We need a way to hold a propeller on a plain 4 mm stainless shaft, so that a user can take it off with one spanner. Three per vehicle, 600 a year.

Zero is the shaft's outer end; minus points to the housing. The propeller has a steel bush from -10 to +6. Its bore narrows from 8.92 mm at -10 to 6.3 mm at -1 and stays 6.3 mm from there. An M6 acorn nut bears on the bush's outer face at +6, and its thread is 7.2 mm deep. The housing's seal cartridge ends at -13 and must not be touched.

Drive is by friction only, with a peak of 0.28 N m in both directions, and 17 N of thrust. It lives in sea water, and the shaft must not be marked by a screw.

A slit taper does it: the nut pulls it into the bush, and it closes on the shaft. I turn it from 316 stainless, the same family as shaft and bush.

The taper runs from 9.5 to 6 mm over 12 mm, which matches the bush. A 4 mm blind bore, 12 mm deep, bottoms on the shaft's end. That fixes the propeller's place and leaves 1 mm to the cartridge. One saw cut, 0.6 mm wide, splits the tapered part into two jaws.

With friction of 0.15 and a half angle of 8.3°, the jaws press on the shaft with about 3.3 times the nut's pull. For 0.28 N m at 2 mm radius the nut must then pull with some 280 N, which takes about 0.35 N m on the spanner. At the jaws' root that is 280 / 14.5 = 19 MPa.

The M6 thread ends 12 mm beyond the shaft, so 6 mm of it engage and it stops short of the nut's dome.

CAD program (build123d, mm):

```python
"""Collet. Its z = 0 is the wide end, 12 mm inward of the shaft's outer end (the brief's -12); z points away from the housing."""

from build123d import *

shaft_d = 4
collet_d = 9.5
collet_taper_l = 12
collet_l = 24
collet_thread = 6
collet_depth, collet_slit = 12, 0.6
BASE = (Align.CENTER, Align.CENTER, Align.MIN)


def lathe_section(points):
    """Half section about z from (diameter, z) corners; a third number is the radius of the arc that leads to that corner."""
    flat = [(p[0] / 2, p[1], *p[2:]) for p in points]
    with BuildSketch(Plane.XZ) as section:
        with BuildLine():
            for a, b in zip(flat, flat[1:] + flat[:1]):
                if len(b) > 2:
                    RadiusArc(a[:2], b[:2], b[2])
                elif a[:2] != b:
                    Line(a[:2], b)
        make_face()
    return section.sketch


COLLET = [(collet_d, 0), (collet_thread, collet_taper_l), (collet_thread, collet_l - 0.6), (collet_thread - 1.2, collet_l)]

with BuildPart() as collet:
    revolve(lathe_section([(0, 0), *COLLET, (0, collet_l)]), Axis.Z)
    Cylinder(shaft_d / 2, collet_depth, align=BASE, mode=Mode.SUBTRACT)
    Box(2 * collet_d, collet_slit, collet_taper_l, align=BASE, mode=Mode.SUBTRACT)

result = collet.part
```
